The upper end of each finger of a lifting gripper is an open, squarely sawn aluminium tube, 50.8 mm square outside with a 3.2 mm wall. This part closes it against oil, dirt and the operator's fingertips. It carries no load beyond a knock against a rack, must not stand out past the tube's sides, and may rise up to 10 mm above its end. The shop welds aluminium, and twenty are wanted a year.

Closing a tube for good, in a shop that welds the finger anyway, calls for a flat plate and one bead. I laser cut it from 3 mm 6061, close to the tube's 3.2 mm wall, so that both edges heat alike under the torch.

The size is the real choice. A plate as large as the tube would push the bead outside, where it catches and has to be ground off. One that drops inside would need fitting to every tube. At 46.8 mm square it lies on the tube's end and stops 2 mm short of the outside all round. That ledge takes the bead, and 1.2 mm of the wall still carries the plate while it is tacked. The corners have a 2 mm radius, so the bead runs round without a stop.

The model, in build123d:

```python
"""Finger cap."""

from build123d import *

WELD_LEDGE = 2
PLATE_R = 2
SQUARE = 50.8
SKIN_T = 3
DOWN = (Align.CENTER, Align.CENTER, Align.MAX)


def level(z):
    return Plane.XY.offset(z)


def drilled(plane, points, d, depth):
    with Locations(plane), Locations(*points):
        Cylinder(d / 2, depth, align=DOWN, mode=Mode.SUBTRACT)


def rounded(w, h, r, plane=Plane.XY):
    with BuildSketch(plane, mode=Mode.PRIVATE) as sketch:
        RectangleRounded(w, h, r)
    return sketch.sketch


w = SQUARE - 2 * WELD_LEDGE
h = SQUARE - 2 * WELD_LEDGE
t = SKIN_T
r = PLATE_R
points = ()
d = 0

with BuildPart() as piece:
    extrude(rounded(w, h, r), t)
    if points:
        drilled(level(t), points, d, t)

result = piece.part
```
